On each side of a riding spur, a swinging link joins the strap's button to the heel band, so that the strap can lean with the boot leg. Heights are from the axis of the bar it swings on.

- Bar: 3.4 mm round, fixed at both ends, 16.8 mm clear between them.
- The floor of the opening under the bar is 6 mm below the axis.
- The boot's side lies 3.2 mm inboard of the axis; the link must not hold the boot off the band.
- Button: centred 23.5 mm up, facing outward, with a 4 mm tail and a 6.5 mm shoulder.
- The strap pulls 100 N, up and as much as 45° forward, up to 5.5 mm out from the shoulder.
- It must not unhook, and is fitted to a bar that has no free end.
- Rain, dust and sweat; 8,000 a year.

With no free end on the bar, the link has to be closed round it in place. That calls for a ductile sheet: 1.5 mm S235, stamped in a progressive die as an open hook, tumbled, closed on the bar and then plated.

The curl has a 2 mm inner radius, which leaves 0.3 mm round the bar and is larger than the sheet's thickness, so it bends without cracking. Once the boot takes up the 0.3 mm of play, the link sits flush at 3.2 mm. The curl covers 300° and leaves a 0.25 mm gap, too small for the 3.4 mm bar.

The foot is 16 mm wide, with 0.4 mm free at each end. Above it the plate narrows to an 11 mm waist, then rounds out to an eye about 16 mm across with a 4.2 mm hole. At the waist, 100 N × 5.2 mm / 4.2 mm³ gives 125 MPa, or about 150 MPa when pulled forward, against 235.

The model, in CadQuery:

```python
"""Hanger, as closed on its bar."""

from math import isclose, sqrt, tan
import cadquery as cq

HANGER_W, HANGER_T = 16, 1.5
CURL_R, CURL = 2, 300
HANGER_EDGE_R = 0.4
BUTTON_Z = 23.5
HANGER_HOLE = 4.2
EYE_R = HANGER_W / 2 - 0.1
HANGER_SIDE = [(HANGER_W / 2, 11.3, 2), (4.6, 16.5, 4.5), (HANGER_W / 2, 21.2, EYE_R), (HANGER_W / 2, BUTTON_Z + HANGER_W / 2, EYE_R)]  # x, z, radius


def corner_arc(before, corner, after, radius):
    """Start and end of the arc that rounds a corner."""
    reach = radius * tan((corner - before).getAngle(after - corner) / 2)
    return (
        corner + (before - corner).normalized() * reach,
        corner + (after - corner).normalized() * reach,
    )


middle = CURL_R + HANGER_T / 2
side = [(HANGER_W / 2, 0, 0), *HANGER_SIDE]
points = [cq.Vector(x, z) for x, z, r in side]

# half of the plate, from the foot up to the eye
half = cq.Workplane("XZ", origin=(0, CURL_R, 0)).lineTo(HANGER_W / 2, 0)
for i in (1, 2):
    start, end = corner_arc(*points[i - 1 : i + 2], side[i][2])
    half = half.lineTo(start.x, start.y).tangentArcPoint((end.x, end.y), relative=False)

# the eye: its lower and upper arcs run into each other through a short, slightly tighter arc
start, end = corner_arc(*points[2:5], EYE_R)
top = points[4].y
eye_x = HANGER_W / 2 - EYE_R
low_z, high_z = end.y, top - EYE_R
rise = (low_z - high_z) / 2
reach = sqrt(1 - rise**2)  # the tighter arc is 1 mm smaller in radius
half = (
    half.lineTo(start.x, start.y)
    .tangentArcPoint((eye_x + EYE_R * reach, low_z - EYE_R * rise), relative=False)
    .tangentArcPoint((eye_x + EYE_R * reach, high_z + EYE_R * rise), relative=False)
    .tangentArcPoint((eye_x, top), relative=False)
    .lineTo(0, top)
    .close()
    .extrude(-HANGER_T)
)
plate = half.mirror("YZ", union=True)

curl = (
    cq.Workplane("XY")
    .moveTo(0, middle)
    .rect(HANGER_W, HANGER_T)
    .revolve(CURL, (0, 0, 0), (-1, 0, 0))
)

hanger = (
    plate.union(curl)
    .edges()
    .filter(lambda e: not isclose(e.Length(), HANGER_T) and not isclose(e.Length(), HANGER_W))
    .fillet(HANGER_EDGE_R)
)
hole = cq.Workplane("XZ").center(0, BUTTON_Z).circle(HANGER_HOLE / 2).extrude(HANGER_W, both=True)

result = hanger.cut(hole)
```
